- Keeps a harrow disc at its distance from a bearing on a shared axle, and passes the clamping force along.
- Axle: 25 mm square bar, corners rounded 0.5 mm. The spacer slides over it.
- One end presses on a disc's flat seat, 60 mm across, or on a flat ring of 36 mm bore and 70 mm outside.
- The other end presses on the bearing's inner ring, 50 mm outside. The housing round that ring stands still and must not be touched.
- The two faces are 76 mm apart.
- An M24 nut at the axle's end squeezes the whole stack; everything in it turns together.
- Soil and water all round.
- Eight per harrow: 8,000 a year.

Round tube is the simplest thing that slides over a square bar. The bar measures 34.9 mm across its corners, so a 36 mm bore clears it and roughly centres the tube. With a 3 mm wall the outside is 42 mm, which stays 4 mm inside the edge of the bearing's inner ring and well clear of the housing.

The section is 368 mm², so every 10 kN of clamping gives 27 MPa, and plain S235 will do.

The tube is sawn and then faced to 76 mm. Out-of-square ends would bend the axle as the nut is tightened, and errors in length would add up along the stack. The outside is powder coated, but the end faces stay bare, since paint under a clamp creeps and lets the nut go slack.

The model, in OpenSCAD:

```openscad
// Short spacer.

$fn = 96;

WALL = 3;
DISC_T = 3;
DISC_PITCH = 190;
SPACER_D = 42;
BEARING_W = 35;
SHORT_L = (DISC_PITCH - DISC_T - BEARING_W) / 2;

eps = 0.01;

module spacer(d, wall, length) {
    difference() {
        cylinder(d = d, h = length);
        translate([0, 0, -eps])
            cylinder(r = d / 2 - wall, h = length + 2 * eps);
    }
}

spacer(SPACER_D, WALL, SHORT_L);
```
